A small motor needs a worm on its shaft for the first, 28:1 stage of a gearbox that must hold its load when the current is off. Datum: the point on the motor's axis nearest the wheel's axis; z runs toward the motor; mm.

- Wheel: acetal, 28 straight teeth, module 0.6, 20 degrees, 4.6 wide, its axis 12 away and square to the worm's.
- Motor face at z = 12, with a bearing boss 6.1 across that ends at z = 10.4.
- Shaft: 2.00 across, its tip at z = 3; knurled to 2.06 from z = 3 to 9.
- Free radius around the axis, apart from the wheel's teeth: 6; free length below the datum: 15.
- About 7,000 turns a minute in grease, about two seconds at a time; torque 1.6 mN m, thrust 2 N.
- 50,000 a year.

Holding without current decides the thread. With one start and a pitch diameter of 7.2 mm, the lead is 1.885 mm and the lead angle 4.8 degrees. Its tangent, 0.083, lies under the friction I expect between the worm and the plastic wheel, so the wheel shouldn't drive it back.

Free-cutting brass, turned from bar, gives a smooth thread that is true to the bore, which matters at 7,000 turns a minute. Thread, bore and hub come from one set-up.

The thread is 10 mm long and 8.4 mm across, so it extends well past the teeth in mesh. Against straight teeth it touches in a small patch, which the low load allows.

A hub 5 mm across and 4.5 mm long reaches toward the motor and stops 0.9 mm short of its boss. The 2.0 mm bore is 7.5 mm deep: it grips the whole knurl with 0.06 mm of interference and leaves 1 mm beyond the shaft's tip.

CAD program (FreeCAD, mm):

```python
"""Worm. One start, right-handed, lead angle 4.8 degrees. Its origin is the middle of the thread; the motor lies at +z, and takes its 2 N of thrust."""

import math
import FreeCAD as App
import Part
from FreeCAD import Vector

DRAFT = 1
BACKLASH = 0.14
WORM_MODULE = 0.6
WORM_PITCH_D = 7.2
WORM_L = 10
WORM_HUB_D = 5
WORM_HUB_L = 4.5
WORM_LEAD, WORM_D, WORM_ROOT_D = math.pi * WORM_MODULE, WORM_PITCH_D + 2 * WORM_MODULE, WORM_PITCH_D - 2.5 * WORM_MODULE
WORM_GROOVE = WORM_LEAD / 2 - 2.5 * WORM_MODULE * math.tan(math.radians(20)) + BACKLASH / 2  # at its root
WORM_BORE, WORM_BORE_L = 2, 7.5


def lean(height, draft=DRAFT):
    return abs(height) * math.tan(math.radians(draft))


def outline(points):
    return Part.makePolygon([Vector(x, 0, z) for x, z in points + points[:1]])


def turned(profile):
    """Revolves (radius, z) points about z."""
    return Part.Face(outline(profile)).revolve(Vector(0, 0, 0), Vector(0, 0, 1), 360)


top, end = WORM_L / 2 + WORM_HUB_L, WORM_L / 2
root, over = WORM_ROOT_D / 2, WORM_D / 2 + 0.2
wide = WORM_GROOVE / 2 + lean(over - root, 20)
section = outline([(root, -WORM_GROOVE / 2), (over, -wide), (over, wide), (root, WORM_GROOVE / 2)])
helix = Part.Wire(Part.makeLongHelix(WORM_LEAD, 8 * WORM_LEAD, root, 0))
groove = helix.makePipeShell([section], True, True)
groove.translate(Vector(0, 0, -4 * WORM_LEAD))

worm = turned([(0, -end), (WORM_D / 2, -end), (WORM_D / 2, end), (WORM_HUB_D / 2, end),
               (WORM_HUB_D / 2, top - 0.3), (WORM_HUB_D / 2 - 0.3, top), (WORM_BORE / 2 + 0.2, top), (WORM_BORE / 2, top - 0.2), (WORM_BORE / 2, top - WORM_BORE_L),
               (0, top - WORM_BORE_L - 0.6)])

result = worm.cut(groove)
Part.show(result)
```
